A vacuum nozzle picks up screws while a bit turns inside it at 3,000 rpm. This part closes the nozzle's top, keeps the bit central, and stops the sprung tip when it is pushed in.

Datum: the nozzle body's top face, on its axis; z up.
- Body: stainless, bore 10 mm with a 0.5 mm lead-in at the top, 14 mm outside; it is made with 0.02 mm of play in its bracket, and slides in there once the guide is pressed in.
- Bit: hardened, ground, 4 mm across, running right through.
- Coil spring in the bore: 7.8 mm inside, upper end at z = -5.
- Tip: its head, 9.3 mm across with a 5.8 mm bore, rests at z = -20 and must stop after 8 mm of rise.
- Two suction ports, 5 mm, opposite each other in the wall at z = -18.5; keep them open.
- The driver's chuck turns at z = 8.

Leakage past the bit should be small at 0.8 bar of suction. A jam can push the tip against this part with 450 N. No oil, as it would reach the screws. 300 a year.

A hard steel bit running dry at 0.6 m/s wants a bearing metal. I turn the guide from phosphor bronze bar, which also stands the knock of the tip.

A seat of 10.015 mm, 5 mm long, presses into the 10 mm bore, and a 12 mm flange sets its depth. I turn each seat 0.015 mm over the measured bore. To hold 450 N at a friction of 0.12, the 4.2 mm that bear between the lead-ins need about 28 MPa; 0.015 mm of interference gives about 53 MPa, 1.9 times the need. Pressure and some 165 MPa of hoop stress together load the wall to about 200 MPa, so it stays elastic, and it grows by only 0.008 mm outside. An interference of 0.04 mm would be too much for the body: elastically it would come to about 140 MPa, which puts some 440 MPa of hoop stress in the 2 mm wall, and annealed stainless yields at about 240 MPa. The body would stretch for good and grow by about 0.02 mm outside, which is all its play in the bracket.

Below the seat, a 6.6 mm nose passes through the spring with 0.6 mm a side and ends at z = -12, so the tip stops after exactly 8 mm. The nose meets the tip's head on a ring of 7.8 mm², at 58 MPa in a jam.

The bit runs in a 4.1 mm land, only 6 mm long, at the nose's lower end. Its 0.05 mm gap a side both guides and seals. Above it the bore is relieved to 4.5 mm, so that the bit rubs on the land alone and the squeeze of the press fit does not change its gap.

The model, in build123d:

```python
"""Bit guide. Pressed into the nozzle body; its nose stops the tip, and the short land in it seals round the bit."""

import math
from build123d import *

UP = (0, 0, 1)
DOWN = (0, 0, -1)
LEAD_IN = 0.5
NOZZLE_HEX = 13
NOZZLE_STUB = 13
NOZZLE_BOSS = 6
NOZZLE_BUSH = (8, 10, 10)  # lined with PTFE, for the tip to slide in
NOZZLE_BORE, NOZZLE_SEAT = NOZZLE_BUSH[1], NOZZLE_HEX + NOZZLE_BOSS - NOZZLE_BUSH[2]
TIP_HEAD = 2
TIP_TRAVEL = 8
GUIDE_FLANGE, GUIDE_SEAT, GUIDE_PRESS, GUIDE_NOSE, GUIDE_BORE, GUIDE_LAND, GUIDE_RELIEF = (12, 1.5), 5, 0.015, 6.6, 4.1, 6, 4.5  # the press is over the measured bore; the body's wall stays elastic
GUIDE_L = NOZZLE_STUB + NOZZLE_SEAT - TIP_HEAD - TIP_TRAVEL


def facing(points, way=UP):
    return [Plane(p, z_dir=way).location for p in points]


def boss(points, d, length, way=UP):
    with Locations(*facing(points, way)):
        Cylinder(d / 2, length, align=(Align.CENTER, Align.CENTER, Align.MIN))


def drilled(points, d, depth, way=UP):
    with Locations(*facing(points, way)):
        Cylinder(d / 2, depth, align=(Align.CENTER, Align.CENTER, Align.MAX), mode=Mode.SUBTRACT)


def coned(points, mouth, d, way=UP, point=90):
    with Locations(*facing(points, way)):
        Cone(d / 2, mouth / 2, (mouth - d) / 2 / math.tan(math.radians(point / 2)), align=(Align.CENTER, Align.CENTER, Align.MAX), mode=Mode.SUBTRACT)


def seat(points, d, depth, way=UP):
    """A bore that fits, with its lead-in."""
    drilled(points, d, depth, way)
    coned(points, d + 2 * LEAD_IN, d, way)


with BuildPart() as guide:
    boss([(0, 0, 0)], *GUIDE_FLANGE)
    boss([(0, 0, 0)], NOZZLE_BORE + GUIDE_PRESS, GUIDE_SEAT, DOWN)
    chamfer(guide.edges().sort_by(Axis.Z)[0], 0.3)
    boss([(0, 0, 0)], GUIDE_NOSE, GUIDE_L, DOWN)
    seat([(0, 0, -GUIDE_L)], GUIDE_BORE, GUIDE_LAND, DOWN)
    drilled([(0, 0, GUIDE_FLANGE[1])], GUIDE_RELIEF, GUIDE_FLANGE[1] + GUIDE_L - GUIDE_LAND)

result = guide.part
```
